A soft band is wanted round the seam between two turning links of a robot, as the first barrier to dust and splashes and as a bumper for the hard ring beneath. It sits on a plastic step 123 mm in diameter and 6.5 mm wide. On one side is a shoulder of 126 mm diameter; on the other, 0.5 mm away, the next link turns past, and the band must not wander into it. It should go on by hand without glue and come off for repairs. Oil mist is likely. 1,000 a year, two per robot.

Tension can hold the band, so it is made smaller than its seat: 121.8 mm bore on a 123 mm step, a stretch of 1%. A hand manages that easily, and so small a strain doesn't tire the rubber. NBR stands the oil mist.

It is 6.5 mm wide and fills the step, with the shoulder behind it, so it keeps the 0.5 mm gap to the moving link. The slack outside diameter is 126 mm, a wall of 2.1 mm. Stretched on, it stands about 0.6 mm above the shoulder, so a passing knock meets rubber before hard plastic.

The section is a plain rectangle, so bands are cut off a length of rubber tube and need no mould.

The model, in build123d:

```python
"""Shoulder seam band."""

from types import SimpleNamespace as Sizes
from build123d import *

LEAD_IN = 0.4
GAP = 0.5
BAND_STRETCH = 1.2
CAP_HEAD = {2: (3.8, 1.5), 2.5: (4.5, 2), 3: (5.5, 2.5), 4: (7, 3), 5: (8.5, 4), 6: (10, 5), 8: (13, 6)}  # ISO 4762: head, key
LARGE = Sizes(
    name="Large", body=85, seat=36, flange=97, flange_t=3, seam=10, nose=88, ledge=4, mount=(91, 16), face=-29,  # circles of screws and pins: diameter, count
    roller=(50, 80, 13), roller_pitch=64, ring_shoulders=(57, 72), lip_seal=(70, 78, 5), coupling=(59, 10), screw=5, screw_length=14, web=8, coupling_pin=(5, 10),
    teeth=63.5, cup=32, boss=(20, 40, 5), cup_screws=(30, 8), cup_screw=(6, 20), cup_pins=(34, 2), cup_pin=(4, 16),
    spline=(82, 10), spline_screws=(75, 12), spline_screw=(4, 20), under_heads=2,
    plate=9, ball=(25, 37, 7), ball_split=28.8, wave=(31, 36.6, 0.6), shaft_seal=(28, 35, 4), shaft_bore=16, clip=(22.9, 1.2, 3),
    stator=80, stack=20, coil=5.5, air=59, rim=2.2, rotor_bore=47, tube=(10, 13), tube_flange=32, tube_seal=(13, 19, 3), tail=(12, 18, 4), tail_split=14,
    brake=Sizes(size=66, bore=41, sunk=5, coil=(46, 57.5), lining=(43, 58), springs=6, wire=0.5), hub=34, hub_flats=30, hub_screws=(29, 3), motor_ring=(39, 51), output_ring=(16, 28),
    post_r=36.2, lead_r=35.5, lead_hole=6, lead_notch=7, board_r=40, bundle=4.5, loom=Sizes(d=4.8, reach=8, wide=8, spacer=6, screw=14))
SMALL = Sizes(
    name="Small", body=64, seat=20, flange=76, flange_t=2, seam=8, nose=62, ledge=3, mount=(70, 8), face=-23,
    roller=(30, 55, 10), roller_pitch=42, ring_shoulders=(36, 48), lip_seal=(45, 52, 4), coupling=(37, 10), screw=3, screw_length=10, web=6, coupling_pin=(3, 8),
    teeth=43.2, cup=28, boss=(11.5, 27.5, 3.5), cup_screws=(19, 6), cup_screw=(5, 16), cup_pins=(21.5, 2), cup_pin=(3, 12),  # 10 kN a screw: friction holds 85 N m
    spline=(60, 6.5), spline_screws=(54, 12), spline_screw=(3, 16), under_heads=5,
    plate=8, ball=(17, 26, 5), ball_split=20.2, wave=(21.4, 25.6, 0.4), shaft_seal=(20, 26, 3), shaft_bore=11, clip=(15.2, 1, 2.2),
    stator=60, stack=10, coil=4.5, air=43, rim=1.8, rotor_bore=33, tube=(6, 9), tube_flange=25, tube_seal=(9, 13, 3), tail=(8, 12, 3.5), tail_split=9.5,
    brake=Sizes(size=48, bore=30, sunk=3.5, coil=(33.5, 41), lining=(32, 41), springs=3, wire=0.4), hub=25, hub_flats=22, hub_screws=(20.5, 3), motor_ring=(31, 43), output_ring=(10, 22),
    post_r=27.2, lead_r=26, lead_hole=5, lead_notch=5, board_r=31, bundle=3.6, loom=Sizes(d=3.6, reach=6.5, wide=6, spacer=3, screw=10))
WAVE_ROOM = 1.4
BRAKE = Sizes(ear=2.3, stroke=0.2, armature=2, disc=1.5, plate=1.5, yoke=1.8, spacer=2.5, spring=(2.4, 5), screw_angles=(90, 210, 330), lead_angle=110)
BOARD_POST = 14
READER = (4, 6, 3)
READING_GAP = 0.5
for d in (LARGE, SMALL):  # the stack, from the output inward
    d.roller_z = -d.flange_t - 1.5 - d.roller[2]
    d.nose_z = d.roller_z - d.ledge - d.lip_seal[2]
    d.spline_z = d.cup - d.spline[1]
    d.cam_z = d.spline_z - 2
    d.shaft_z = d.cam_z - 6
    d.key_z = d.cam_z + 5
    d.front_ball_z = d.cup + d.shaft_seal[2] + 1
    d.stack_z = d.cup + d.plate + 1 + d.coil
    d.rear_z = d.stack_z + d.stack + d.coil + 1
    d.back_z = d.rear_z + d.ball[2] + 1
    d.rear_ball_z = d.rear_z - WAVE_ROOM
    d.hub_z = d.back_z + GAP
    d.tail_z = d.hub_z + 5
    d.hub_end = d.hub_z + 6
    d.pole_z = d.back_z + BRAKE.ear
    d.disc_z = d.pole_z + BRAKE.stroke + BRAKE.armature
    d.board_z = d.back_z + BOARD_POST
    d.track_z = d.board_z - READER[2] - READING_GAP  # the face of both encoder rings
    d.stub = d.ball[0] - 1  # both ends of the motor shaft
    d.hub_screw_z = d.tail_z - 2.3
    d.pin_out = d.coupling_pin[1] / 2 - 0.5  # how far the coupling's dowel stands out of the output flange
    d.tail_ball_z = d.hub_z - d.tail[2]
    d.can = d.body - 0.2  # the motor housing's outside
    d.cradle = d.stack_z + d.stack  # the housing's ribs lie against it this far
    d.head_slot = CAP_HEAD[d.spline_screw[0]][0] + 0.5
LARGE.sockets = dict(power=(-26.5, 14, 332), can=(-27, -13, 26), bus=(-0.5, 29.3, 347), feed=(-3, 14, 352), motor=(-2.5, -14.2, 260), brake=(-15.5, 20.5, 0), thermistor=(26, -17, 60))
SMALL.sockets = dict(power=(-21, 11, 334), can=(-21, -11.5, 20), bus=(-4, 13.5, 0), motor=(-2.5, -15, 260), brake=(2, 25, 0), thermistor=(19, -15, 65))
LARGE.bus_peg, SMALL.bus_peg = (0.9, 29.2), (-2.3, 13.5)
LARGE.phases, SMALL.phases = "WVU", "UVW"  # on the motor's socket, from pin 1
SHOULDER = Sizes(cross=LARGE, along=LARGE, barrel=66, leg=63, mouth=70, foot=152, seat=152, wall=7, back=81, crown=60, edge=11, blend=25, rim=(-100, 60, 172), post=63.6, post_r=49, lug_posts=(15, 50, 15),
                 square_rim=290, lip=(21.4, 90))
ELBOW = Sizes(cross=LARGE, along=SMALL, barrel=50, leg=45, mouth=58, foot=112, seat=136, wall=5, back=60, crown=45, edge=10, blend=15, rim=(-92, 48, 145), post=30, post_r=LARGE.post_r, lug_posts=(),
              square_rim=360, lip=())
CUP_START = 122
SEAM_RING = 3  # the stiff ring's width beside the band


def outline(points, edge=LEAD_IN):
    """Half section from (r, z) or (r, z, radius); square outside corners get a lead-in chamfer."""
    flat = [Vector(p[0], p[1]) for p in points]
    sense = sum(a.cross(b).Z for a, b in zip(flat, flat[1:] + flat[:1]))
    corners = []
    for given, a, p, b in zip(points, flat[-1:] + flat[:-1], flat, flat[1:] + flat[:1]):
        u, v = p - a, b - p
        size = min(edge, 0.4 * u.length, 0.4 * v.length)
        broken = size and len(given) == 2 and p.X > 0 and abs(u.dot(v)) < 1e-6 and u.cross(v).Z * sense > 0
        corners += [p - u.normalized() * size, p + v.normalized() * size] if broken else [p]
    with BuildSketch(Plane.XZ) as sketch:
        with BuildLine():
            Polyline(corners, close=True)
        make_face()
        for r, z, radius in (p for p in points if len(p) == 3):
            fillet(sketch.vertices().sort_by_distance((r, z, 0))[0], radius)
    return sketch.sketch


def stepped(start, outside, inside=None, edge=LEAD_IN):
    """Half section of a turned piece that begins at z = start; each step is (diameter, z where it ends)."""
    def side(steps):
        begins = [start] + [z for _, z in steps]
        return [(dia / 2, z) for (dia, end), begin in zip(steps, begins) for z in (begin, end)]
    return outline(side(outside) + side(inside or [(0, outside[-1][1])])[::-1], edge)


def turned(sketch, at=Location()):
    with BuildPart() as part:
        revolve(sketch, Axis.Z)
    return at * part.part


def ring(bore, outside, width, z=0, edge=LEAD_IN):
    return turned(stepped(z, [(outside, z + width)], [(bore, z + width)], edge))


def make_seam_band(outside, width):  # its bore is that of the slack band
    return ring(outside - 3 - BAND_STRETCH, outside, width - SEAM_RING, SEAM_RING, 0)


SEAMS = Sizes(shoulder=(2 * SHOULDER.leg, LARGE.seam - GAP), elbow=(LARGE.flange + 3, LARGE.seam - GAP), forearm=(2 * ELBOW.leg, CUP_START - ELBOW.foot - GAP), wrist=(SMALL.flange + 3, SMALL.seam - GAP))

result = make_seam_band(*SEAMS.shoulder)
```
